- Slides in a prosthetic palm and swings the thumb; 30 a year.
- Datum: middle of the thumb's crank pin, on the rod's axis; x toward the wrist.
- Crank pin: 5 mm diameter, entering from the side; its end face stays 2.58 mm from the axis. It is held between this part and a 9 mm washer with a 4.3 mm bore, which needs a stop at x = 2.6.
- A return spring, 4.4 mm inside, bears on the washer.
- Guide: 4.00 mm bore, at x = 11 to 17.2 in mid-stroke. Stroke -2.6 to +1.9.
- A collar with a 3.05 mm bore stops at x = 28.9. Its 1.5 mm flange, a 14.5 mm spring, a 0.8 mm washer and a thin M3 nut follow.
- A pawl rides on a rim of 5 mm radius. Its hook catches 1.4 mm deep on the front face, at x = -5, and must not slip out.
- Load: 230 N against the pawl. Dry, greased.

The pawl needs a rim and the crank pin needs a gap, so the front is a head of 10 mm diameter and 2.5 mm thickness, followed by a neck. The neck is 4.8 mm in diameter: thick enough to stop the washer at x = 2.6, and 0.18 mm clear of the pin's end. The gap is then 5.1 mm for a 5 mm pin, and the rod is simply lowered over it.

The head's front is dished by 10°, so load draws the hook inward.

Behind the neck the rod runs at 3.95 mm to a shoulder at 28.9, which stops the collar. A 3 mm threaded tail carries the rest and ends at 47.9.

The part is turned from 42CrMo4, with the long end held on a centre, then tumbled and blackened. Hook and crank pin bear on the head about 5 mm apart: 230 N x 5 mm = 1,150 N mm, or about 190 MPa in the 3.95 mm shank.

The model, in CadQuery:

```python
"""Thumb rod. Its neck holds the washer off the head, so that the gap is lowered over the crank pin with the thumb on its open stop"""

import math
import cadquery as cq

RUN = 0.05
PLAY = 0.1
FINGERS = {"index": dict(x=-104, y=5, z=30, length=51, bend=78, most=86),
           "middle": dict(x=-109, y=5, z=9, length=51, bend=81, most=86),
           "ring": dict(x=-105, y=5, z=-12, length=51, bend=87, most=90),
           "little": dict(x=-100, y=2, z=-33, length=38, bend=85, most=90)}
REST_BEND = 4
CRANK = (6.5, 45)  # radius and angle of the pin that the drive link pulls
DRIVE_LINK = 17
THUMB_CENTRE = (-53, -23, 17)
ROD_Y, ROD_Z, ROD_D, THUMB_TAIL, SEAT_X = 1, 2.3, 4, 3, 20
SEAT_SIZE = (6, 6.4, 6.4)
THUMB_SPRING = dict(d=8.5, wire=1.2, length=14.5, give=4.6, flange=(9, 1.5), tube=5.4, washer=(3.2, 9, 0.8))
ROCKER_SKEW = 2.5
BAR_ARM = 21
BAR_SKEW = 2
BAR_Z = 0.8
NUT_X = (-47.5, -32.3)
ROD_HEAD = (10, 2.5)
ROD_NECK = 4.8
PIN_R = 2.5
HEAD_DISH = 10


def polar(radius, angle):
    return radius * math.cos(math.radians(angle)), radius * math.sin(math.radians(angle))


def phase(vector):
    return math.atan2(vector.imag, vector.real)


def rod_reach(finger, bend):
    """How far behind the knuckle the pin of the pull rod stands."""
    a, b = polar(CRANK[0], CRANK[1] + bend)
    return -a + math.sqrt(DRIVE_LINK ** 2 - (ROD_Y - finger["y"] + b) ** 2)


def levers(angles):
    """For four knuckle bends: x of the balance bar's pivot, its tilt, and (x, z, tilt) of each rocker."""
    pins = [complex(f["x"] + rod_reach(f, a) + SEAT_X + SEAT_SIZE[0] / 2, f["z"] + ROD_Z) for f, a in zip(FINGERS.values(), angles)]
    ends, tilt, rockers = [complex(-BAR_SKEW, BAR_ARM), complex(BAR_SKEW, -BAR_ARM)], 0, []
    for _ in range(30):
        rockers = []
        for end, outer, inner, side in ((ends[0], pins[0], pins[1], 1), (ends[1], pins[3], pins[2], -1)):
            turn = phase(outer - inner) - side * math.acos(2 * ROCKER_SKEW / abs(outer - inner))
            z, middle = BAR_Z + (end * complex(math.cos(tilt), math.sin(tilt))).imag, (outer + inner) / 2
            rockers.append((middle.real - (z - middle.imag) * math.tan(turn), z, math.degrees(turn)))
        tilt = phase(complex(rockers[0][0] - rockers[1][0], rockers[0][1] - rockers[1][1]) / (ends[0] - ends[1]))
    return (rockers[0][0] + rockers[1][0]) / 2, math.degrees(tilt), rockers


BAR_X = levers([REST_BEND] * 4)[0]
BAR_NOW = levers([f["bend"] for f in FINGERS.values()])[0]
TRAVEL = BAR_NOW - BAR_X  # of the carriage, from the open hand to the fist
THUMB_SHOULDER = NUT_X[1] + TRAVEL - THUMB_CENTRE[0]
THUMB_ROD_SPRING = (THUMB_SHOULDER + THUMB_SPRING["flange"][1], THUMB_SHOULDER + THUMB_SPRING["flange"][1] + THUMB_SPRING["length"])
THUMB_ROD_LENGTH = THUMB_ROD_SPRING[1] + 3
NECK_END = PIN_R + PLAY

ROD_R = (ROD_D - RUN) / 2


def tail(shoulder, end, d):
    return [(shoulder, ROD_R), (shoulder, d / 2), (end - 0.3, d / 2), (end, d / 2 - 0.3), (end, 0)]


HEAD_R, ROD_FRONT = ROD_HEAD[0] / 2, -PIN_R - ROD_HEAD[1]
DISH_R = HEAD_R - 0.25
THUMB_ROD_PROFILE = [
    (ROD_FRONT + DISH_R * math.tan(math.radians(HEAD_DISH)), 0),
    (ROD_FRONT, DISH_R),
    (ROD_FRONT, HEAD_R),
    (-PIN_R, HEAD_R),
    (-PIN_R, ROD_NECK / 2),
    (NECK_END, ROD_NECK / 2),
    (NECK_END, ROD_R),
    *tail(THUMB_SHOULDER, THUMB_ROD_LENGTH, THUMB_TAIL),
]

result = cq.Workplane("XY").polyline(THUMB_ROD_PROFILE).close().revolve(360, (0, 0, 0), (1, 0, 0))
```
